Four small sensors look out through a slot in a robot's waist. This part closes the slot from inside and aims them. Datum: robot's centre on the floor, front toward −y.

- Waist: 2.5 mm wall, outside at y −119 in the middle and −115 at x ±76. The slot is 14 mm high, its centre line arched from z 682 at x ±136 to 689 at x 0. Inside, a rim below the slot reaches 5.2 mm in from the outside, up to z 673.5; the underside of the roof is at z 702.
- Three posts end at z 668, facing rearward: y −114 at x 0, y −100 at x ±110. They take 2.9 mm tapping screws.
- Three sonars, 16.4 mm across and 12 long, at x −76, 0 and 76, the outer two turned 15 degrees outward. One person sensor, 10 mm across and 12 long, at x 36, turned 7 degrees.
- Each sits on a 22 × 20 mm board with two screw holes at (−8.5, −7.5) and (8.5, 7.5).
- All look level, their faces 10 mm behind the skin.
- Load: the sensors' few grams.
- 100 a year.

Four directions on a doubly curved wall would need slides in a mould. At 100 a year I print the piece in PA12.

A 2.5 mm skin follows the waist's inside with 0.2 mm of play and overlaps the slot by up to 3 mm. Behind it stand four pads, 24 × 22 mm, each square to its sensor's line of sight. The board screws flat to the pad's back, so the pad alone sets the aim.

The bores have 0.3 mm of play on the diameter. The sonars are wider than the slot, so their bores narrow to 13 mm in front, which keeps the opening inside the slot's 14 mm. Each board gets two 2.3 mm pilots, 9 mm deep, for tapping screws.

The posts lie below the slot. Three lugs, 3 mm thick, step back and hang down behind them, with 3.4 mm holes that can be reached from behind.

The model, in CadQuery:

```python
"""Sensor bezel. Closes the slot from inside. Each sensor's board is screwed to a pad, which aims it; three lugs are screwed to the waist."""

import math
import cadquery as cq

HIP = ((320, 155, 112, 2.6), (400, 184, 128, 2.6), (460, 199, 136, 2.6), (520, 209, 141, 2.6), (580, 213, 143, 2.6), (630, 203, 139, 2.6),
       (670, 183, 128, 2.6), (704, 158, 111, 2.7), (716, 146, 103, 2.7))
DRAFT = 2
LAP = 0.2
COVER = 2.5
HIP_Z = (340, 670)
SENSOR_SLOT = ((-136, 682), (0, 689), (136, 682))
SENSOR_SLOT_H = 14
SONAR_X, PERSON_X, SONAR_FAN = (-76, 0, 76), 36, 15  # the outer sonars are turned outward
SONAR, PERSON = (16.4, 12), (10, 12)  # diameter and height of each on its board
SENSOR_BOARD, SENSOR_HOLES, SENSOR_BACK = (22, 20, 1.6), ((-8.5, -7.5), (8.5, 7.5)), 10  # and how far their faces lie behind the skin
BEZEL_X, BEZEL_Z, BEZEL_LUG = (-110, 0, 110), 668, 3  # the bezel's screws
CLEAR = {3: 3.4, 4: 4.5, 5: 5.5, 6: 6.6, 8: 9, 10: 11}  # clearance holes, by screw size
SMALL_PILOT = 2.3


def turned(*profile):
    """A solid of revolution about Z from (radius, height) corners."""
    return cq.Workplane("XZ").polyline(profile).close().revolve(360, (0, 0, 0), (0, 1, 0)).val()


def blend(rows, share):
    """The row at a share of the way along a curve that passes through the given rows and never overshoots them."""
    pairs = list(zip(rows, rows[1:]))
    steps = [math.dist(a[:2], b[:2]) for a, b in pairs]
    rates = [[(v - u) / h for u, v in zip(a, b)] for (a, b), h in zip(pairs, steps)]
    slopes = [rates[0], *([2 * p * q / (p + q) if p * q > 0 else 0 for p, q in zip(a, b)] for a, b in zip(rates, rates[1:])), rates[-1]]
    s, k = share * sum(steps), 0
    while k < len(steps) - 1 and s > steps[k]:
        s, k = s - steps[k], k + 1
    t, h = s / steps[k], steps[k]
    return [(1 + 2 * t) * (1 - t) ** 2 * a + t * (1 - t) ** 2 * h * p + t * t * (3 - 2 * t) * b + t * t * (t - 1) * h * q
            for a, b, p, q in zip(rows[k], rows[k + 1], slopes[k], slopes[k + 1])]


def on_skin(rows, share, angle, side):
    """A point of the front (side -1) or back (side 1) of a skin, at an angle round from its left seam, and its outward normal."""
    def point(share, angle):
        z, wide, deep, full = blend(rows, share)
        c, s = math.cos(math.radians(angle)), math.sin(math.radians(angle))
        r = (abs(c) ** full + max(s, 0) ** full) ** (-1 / full)
        lean = deep * math.tan(math.radians(DRAFT))
        return cq.Vector((wide - lean * r * s) * r * c, side * deep * r * s, z)

    across, along = point(share, angle + 0.1) - point(share, angle - 0.1), point(share + 0.01, angle) - point(share - 0.01, angle)
    return point(share, angle), across.cross(along).normalized() * side


def share_at(rows, z):
    low, high = 0, 1
    for _ in range(30):
        middle = (low + high) / 2
        low, high = (middle, high) if blend(rows, middle)[0] < z else (low, middle)
    return low


def skin(rows, depth=0):
    """The solid that lies a depth under a skin."""
    count, wires = 3 * len(rows) - 4, []
    angles = [180 * k / 28 for k in range(29)]
    for k in range(count + 1):
        front, back = [[p - n * depth for p, n in (on_skin(rows, k / count, a, side) for a in angles)] for side in (-1, 1)]
        if k in (0, count):
            level = front[7].z
            front, back = [[cq.Vector(p.x, p.y, level) for p in points] for points in (front, back)]
        for end in (0, -1):
            front[end] = back[end] = (front[end] + back[end]) * 0.5
        edges = [cq.Edge.makeSpline(points, parameters=list(range(29))) for points in (front, back[::-1])]
        wires.append(cq.Wire.assembleEdges(edges))
    return cq.Solid.makeLoft(wires)


def hip_front(x, z):
    _, wide, deep, full = blend(HIP, share_at(HIP, z))
    return -round(deep * (1 - abs(x / wide) ** full) ** (1 / full))


def sensor_place(x):
    """Each sensor looks level out of the slot, turned further outward the farther it is from the middle."""
    z = SENSOR_SLOT[1][1] + (SENSOR_SLOT[0][1] - SENSOR_SLOT[1][1]) * (x / SENSOR_SLOT[0][0]) ** 2
    turn = math.radians(SONAR_FAN * x / SONAR_X[-1])
    ahead = cq.Vector(math.sin(turn), -math.cos(turn), 0)
    origin = cq.Vector(x, hip_front(x, z), z) - ahead * SENSOR_BACK
    return cq.Plane(origin, cq.Vector(math.cos(turn), math.sin(turn), 0), ahead)


WAIST_SENSORS = [*((sensor_place(x), SONAR) for x in SONAR_X), (sensor_place(PERSON_X), PERSON)]
BEZEL_SEATS = [cq.Plane((x, hip_front(x, BEZEL_Z) + 15, BEZEL_Z), (-1, 0, 0), (0, 1, 0)) for x in BEZEL_X]

(wide, high, _), low = SENSOR_BOARD, HIP_Z[1] + 5

part = (
    cq.Workplane("XZ")
    .workplane(offset=40)
    .moveTo(*SENSOR_SLOT[0])
    .threePointArc(*SENSOR_SLOT[1:])
    .offset2D(SENSOR_SLOT_H / 2 + 3)
    .extrude(120)
    .intersect(cq.Workplane(origin=(0, 0, low)).box(400, 400, 100, centered=(True, True, False)))
    .cut(cq.Workplane(obj=skin(HIP, COVER + 2.7)))
)

for place, (_, length) in WAIST_SENSORS:
    pad = (
        cq.Workplane(place)
        .workplane(offset=-length)
        .box(wide + 2, high + 2, length + SENSOR_BACK, centered=(True, True, False))
    )
    part = part.union(pad)

for place in BEZEL_SEATS:
    arm = (
        cq.Workplane(place)
        .workplane(offset=-15)
        .center(0, low - BEZEL_Z)
        .box(10, 4, 15 + BEZEL_LUG, centered=(True, False, False))
    )
    lug = cq.Workplane(place).center(0, -5).box(10, low - BEZEL_Z + 6, BEZEL_LUG, centered=(True, False, False))
    part = part.union(arm).union(lug)

part = part.intersect(cq.Workplane(obj=skin(HIP, COVER + LAP)))

for place, (d, length) in WAIST_SENSORS:
    bore, mouth = d / 2 + 0.15, min(d, SENSOR_SLOT_H - 1) / 2
    opening = turned((0, -length), (bore + 0.5, -length), (bore, 0.5 - length), (bore, LAP), (mouth, LAP), (mouth, 15), (0, 15))
    pilots = cq.Workplane(place).workplane(offset=-length).pushPoints(SENSOR_HOLES).circle(SMALL_PILOT / 2).extrude(9)
    part = part.cut(cq.Workplane(obj=opening.moved(place.location))).cut(pilots)

for place in BEZEL_SEATS:
    part = part.cut(cq.Workplane(place).circle(CLEAR[3] / 2).extrude(BEZEL_LUG))

result = part
```
